Left side wall of a drone's nose, holding one side of the flight camera. Datum: centre of the craft, on the lower plate's top face; sizes run forward, left and up.

- The camera fills 10 mm to the left. Its tilt axis is 49 forward, 14 up, with an M2 thread 3.5 deep. An M2 x 5 screw is to clamp it at any tilt.
- Other cameras should also fit, on a second pivot at 46.2 forward, 11.6 up.
- The upper plate's underside is 25 up.
- All M3 screws stand 12.75 left. At 53.6 forward one enters 4 mm from below and one 5 mm from above. At 26.2 forward one passes down into a post whose top is 20 up.
- Propeller tips pass 18.8 left.
- Loads: 4 N from the camera, and a share of 39 N from a load on the upper plate.
- 2,000 a year, used outdoors.

One wall has to carry a camera, join two plates and stay clear of the propeller. I mill it from 7075 plate and anodise it.

It is 5.5 mm thick, from 10 to 15.5 mm left of centre. That puts 1.25 mm of metal on each side of the M3 threads and leaves over 3 mm to the blades.

Full thickness is needed only at the rim, the foot, the upper boss and the rear tab. Elsewhere a pocket leaves a 2 mm web. An M2 x 5 screw through that web enters the camera by 3 mm of its 3.5, and its head sits inside the pocket. Two windows lighten the web further.

The rear tab is 5 mm high and fills the space between post and upper plate, with a clearance hole for the long screw.

For other cameras there is a spare M2 hole with two curved slots about it and a scale of seven ticks, 6° apart. The front edges have a 1.2 mm bevel.

The part in CadQuery (millimetres):

```python
"""Left cheek. x runs forward from the craft's centre and y up from 11 mm below the lower plate's top face.
The inner face, 10 mm left of centre, is z = 0; left is -z."""

import math
import cadquery as cq

ARM_Z = 5
ARM_T = 4
PLATE_T = 2
BAY_H = 25
DECK_Z = ARM_Z + ARM_T
BAY_Z = DECK_Z + PLATE_T
TOP_Z = BAY_Z + BAY_H
NOSE_Y = -53.6
FRONT_Y = -26.2
M2_CLEAR = 2.2
M3_CLEAR = 3.2
TAB_H = 5
CHEEK_T, CHEEK_WEB, CHEEK_BEVEL = 5.5, 2, 1.2
CAMERA_Y = -49
CAMERA_Z = 25
SPARE_HOLE = (46.2, 22.6)
CHEEK_SLOTS = ((3.4, 90, 175), (6.4, 88, 120))  # radius about the spare hole, from and to in degrees
TICKS, TICK_FROM, TICK_STEP, TICK_R, TICK_DEPTH = 7, 95, 6, (8.2, 9.6), 0.15
CHEEK_FOOT_H, CHEEK_BOSS_Z, TAP_RUN = 4, 30.6, 1


def outline(corners, radius=0):
    """Closed lines through the corners (x, y) or (x, y, radius), joined by tangent arcs; it runs counterclockwise."""
    area = sum(a[0] * b[1] - b[0] * a[1] for a, b in zip(corners, [*corners[1:], corners[0]]))
    corners = corners if area > 0 else corners[::-1]
    points = [cq.Vector(c[0], c[1]) for c in corners]
    sketch = cq.Workplane("XY")
    for k, (corner, p) in enumerate(zip(corners, points)):
        r = corner[2] if len(corner) > 2 else radius
        a, b = (points[k - 1] - p).normalized(), (points[(k + 1) % len(points)] - p).normalized()
        half = a.getAngle(b) / 2
        start = p + a * (r / math.tan(half))
        sketch = sketch.lineTo(start.x, start.y) if k else sketch.moveTo(start.x, start.y)
        if r:
            middle = p + (a + b).normalized() * (r / math.sin(half) - r)
            end = p + b * (r / math.tan(half))
            sketch = sketch.threePointArc((middle.x, middle.y), (end.x, end.y))
    return sketch.close()


def polar(r, angle, centre=(0, 0)):
    return centre[0] + r * math.cos(math.radians(angle)), centre[1] + r * math.sin(math.radians(angle))


def arc_slot(r, start, end, width):
    """A round-ended slot along an arc about the spare hole."""
    w, middle = width / 2, (start + end) / 2
    return (
        cq.Workplane("XY")
        .moveTo(*polar(r - w, start, SPARE_HOLE))
        .threePointArc(polar(r - w, middle, SPARE_HOLE), polar(r - w, end, SPARE_HOLE))
        .threePointArc(polar(w, end + 90, polar(r, end, SPARE_HOLE)), polar(r + w, end, SPARE_HOLE))
        .threePointArc(polar(r + w, middle, SPARE_HOLE), polar(r + w, start, SPARE_HOLE))
        .threePointArc(polar(w, start - 90, polar(r, start, SPARE_HOLE)), polar(r - w, start, SPARE_HOLE))
        .close()
    )


CHEEK_FRONT = [(57.3, TOP_Z, 0), (62, 29.4, 1.5), (62, 25.6, 2.5), (57.4, 20.2, 3), (57.4, BAY_Z, 0)]
CHEEK_PIVOT = (-CAMERA_Y, CAMERA_Z)


def cheek_outline():
    return outline([(23.4, TOP_Z - TAB_H, 0.5), (23.4, TOP_Z, 0.5), *CHEEK_FRONT, (43, BAY_Z, 0.5), (43, 15.8, 3), (33.3, TOP_Z - TAB_H, 2.2)])


def cheek_pocket():
    foot = BAY_Z + CHEEK_FOOT_H
    return outline([(29.8, 34.8), (49.5, 34.8), (49.5, CHEEK_BOSS_Z, 0.8), (58.4, CHEEK_BOSS_Z), (59.6, 28.8), (59.6, 26.3), (55.5, 21.2, 4), (55.5, foot), (45.1, foot), (34, 32.2, 2), (29.8, 32.2)], 1.1)


def cheek_windows():
    foot = BAY_Z + CHEEK_FOOT_H
    upper = outline([(49.6, CHEEK_BOSS_Z), (56.4, CHEEK_BOSS_Z), (59, 26.4), (56.6, 23.3)], 0.85)
    lower = outline([(47.4, foot), (55.5, foot, 1.1), (55.5, 20.2), (53, 22.6), (46.3, 17.2)], 0.85)
    slots = [arc_slot(r, start, end, M2_CLEAR) for r, start, end in CHEEK_SLOTS]
    return [upper, lower, *slots]


def cheek_ticks():
    return [[polar(r, TICK_FROM + k * TICK_STEP, SPARE_HOLE) for r in (TICK_R[0], TICK_R[1] + (0.5 if k % 3 == 0 else 0))] for k in range(TICKS)]


def make_right_cheek():
    cheek = (
        cheek_outline()
        .extrude(CHEEK_T)
        .edges("not |Z")
        .filter(lambda e: e.Center().x > CHEEK_FRONT[0][0] - 0.2)
        .chamfer(CHEEK_BEVEL)
    )
    cheek = cheek.cut(cheek_pocket().extrude(CHEEK_T).translate((0, 0, CHEEK_WEB)))
    windows = cq.Workplane("XY").newObject([window.extrude(CHEEK_T).val() for window in cheek_windows()])
    cheek = cheek.cut(windows)
    cheek = cheek.cut(cq.Workplane("XY").pushPoints([CHEEK_PIVOT, SPARE_HOLE]).circle(M2_CLEAR / 2).extrude(CHEEK_T))
    for a, b in cheek_ticks():
        plane = cq.Plane(origin=(*a, CHEEK_WEB), xDir=(0, 0, -1), normal=(b[0] - a[0], b[1] - a[1], 0))
        tick = cq.Workplane(plane).polyline([(0, -0.1), (TICK_DEPTH, 0), (0, 0.1)]).close().extrude(math.dist(a, b))
        cheek = cheek.cut(tick)
    for x, y, d, depth in ((-FRONT_Y, TOP_Z, M3_CLEAR, TAB_H), (-NOSE_Y, TOP_Z, 3, TOP_Z - CHEEK_BOSS_Z), (-NOSE_Y, BAY_Z + CHEEK_FOOT_H + TAP_RUN, 3, CHEEK_FOOT_H + TAP_RUN)):
        cheek = cheek.cut(cq.Workplane("XZ", origin=(x, y, CHEEK_T / 2)).circle(d / 2).extrude(depth))
    return cheek


right = make_right_cheek()
result = right.mirror("XY")
```
